A box with two motors and a circuit board runs 5 m under water. Its lid needs a seal.

- The seal lies in a groove in the lid, 3.9 mm wide and 2.3 mm deep, closed by the flat plastic flange of the box.
- The groove's middle line is a rectangle of 273.2 x 85.2 mm with corners of 9.6 mm radius.
- Lid and flange touch beside the groove, so its depth doesn't change with the screws' torque.
- Outside pressure is 0.5 bar, in chlorinated water, for years between openings.
- It must not leak at a joint, and it is laid in by hand.
- One per box, 30,000 boxes a year.

A round section seals along two narrow bands and needs little force from the plastic flange. At 3 mm thick it is squeezed by 0.7 mm, or 23 %, in the 2.3 mm groove. That leaves reserve for uneven mouldings and for the rubber's slow set.

Rubber changes shape but hardly volume, so the groove must not be full. The cord's section is 7.1 mm² and the groove's 9.0 mm², so it fills 79 %.

EPDM stands up to chlorinated water. The ring is moulded endless in its final rectangle, with its 9.6 mm corners. There is no glued joint to leak, and it lies in the groove without being held. The mould parts at half height, which puts the flash line on the sides, between the two bands that seal.

The part in FreeCAD (millimetres):

```python
"""Tub gasket."""

import FreeCAD as App
import Part
from FreeCAD import Vector

TUB_X = 133
TUB_Y = 39
TUB_R = 6
GASKET_OUT = 3.6
GASKET_D = 3


def gasket_line(grow, z):
    out = GASKET_OUT + grow
    x = TUB_X + out
    y = TUB_Y + out
    r = TUB_R + out
    up = Vector(0, 0, 1)
    return Part.Wire([
        Part.makeLine(Vector(-x + r, -y, z), Vector(x - r, -y, z)),
        Part.makeCircle(r, Vector(x - r, -y + r, z), up, 270, 360),
        Part.makeLine(Vector(x, -y + r, z), Vector(x, y - r, z)),
        Part.makeCircle(r, Vector(x - r, y - r, z), up, 0, 90),
        Part.makeLine(Vector(x - r, y, z), Vector(-x + r, y, z)),
        Part.makeCircle(r, Vector(-x + r, y - r, z), up, 90, 180),
        Part.makeLine(Vector(-x, y - r, z), Vector(-x, -y + r, z)),
        Part.makeCircle(r, Vector(-x + r, -y + r, z), up, 180, 270),
    ])


path = gasket_line(0, 0)
start = Vector(-TUB_X + TUB_R, -TUB_Y - GASKET_OUT, 0)
profile = Part.Wire([Part.makeCircle(GASKET_D / 2, start, Vector(1, 0, 0))])
gasket = path.makePipeShell([profile], True, False)

result = gasket
Part.show(result)
```
